In a robot mop a small pump blows 3 ml of air a minute into a removable water tank. The joint between them must close by itself as the tank slides home.

Datum: the pump's flat face; lengths run along the port's axis toward the tank.

- Pump port: 3 mm outside, 6 long. The pump's intake, of the same size, stands 8 mm beside it and must stay open.
- The tank's flat wall comes to rest at 11.7. Its play lets it back off to about 12.4, and to 13.6 when it also sits askew.
- In the tank's wall, on the same axis, is a valve with a flange 6 across that stands 0.8 proud. Air must reach the valve and not leak round it.
- The part passes a notch 13 wide.
- It should push on the tank with no more than 3 N and follow every movement.
- It stays on the pump when the tank is pulled out. Splashes, dust.
- 50,000 a year.

The seal has to follow nearly 2 mm of movement with a gentle push. A flat rubber ring would need far more force for that, so I make a cup with one fold, in EPDM about 0.9 mm thick.

It is 14 mm long when free. The tank at home folds it by 2.3 mm, and in the worst position 0.4 is left. That is a thin reserve. I expect about 2.5 N of push, to be tested.

The lip opens to 9.8 mm inside, so it seals on the flat wall round the 6 mm flange. Fold and lip are about 11 mm across outside and clear the notch by 0.9 on each side.

The socket has a 2.6 mm bore, stretched over the 3 mm port for 5.6 mm. Its end stands on the pump's face, so the tank cannot push it further on.

It is pressed round a mandrel and stripped off. The mandrel forms the whole lip, and no flash crosses the seal.

The model, in FreeCAD:

```python
"""Air nozzle. A cup on the pump's outlet that seals on the tank round its valve; its fold follows the tank through its play."""

import math

import FreeCAD as App
import Part
from FreeCAD import Vector


def outline(*corners):
    """A polygon; a third number rounds that corner."""
    points = [Vector(c[0], 0, c[1]) for c in corners]
    rounds = []
    for i, corner in enumerate(corners):
        point = points[i]
        if len(corner) == 2:
            rounds.append([point])
            continue
        radius = corner[2]
        back = (points[i - 1] - point).normalize()
        ahead = (points[(i + 1) % len(points)] - point).normalize()
        half = back.getAngle(ahead) / 2
        reach = radius / math.tan(half)
        middle = (back + ahead).normalize() * (radius / math.sin(half) - radius)
        rounds.append([point + back * reach, point + middle, point + ahead * reach])

    edges = []
    for here, following in zip(rounds, rounds[1:] + rounds[:1]):
        if len(here) == 3:
            edges.append(Part.Arc(*here).toShape())
        edges.append(Part.LineSegment(here[-1], following[0]).toShape())
    return Part.Face(Part.Wire(edges))


def turned(*profile):
    """A profile (radius, z) revolved about the z axis."""
    return outline(*profile).revolve(Vector(0, 0, 0), Vector(0, 0, 1), 360)


NOZZLE_OUTSIDE = [(2.8, 0), (2.8, 4.8, 0.5), (6, 7, 1.3), (3.9, 10, 0.6), (5.6, 13.5)]  # radius and length, from the pump to the lip
NOZZLE_BORE = [(4.9, 14), (2.9, 9.9, 1.5), (4.7, 7.2, 0.4), (2.4, 5.6), (1.3, 5.6), (1.3, 0)]  # and back

nozzle = turned(*NOZZLE_OUTSIDE, *NOZZLE_BORE)

result = nozzle
Part.show(result)
```
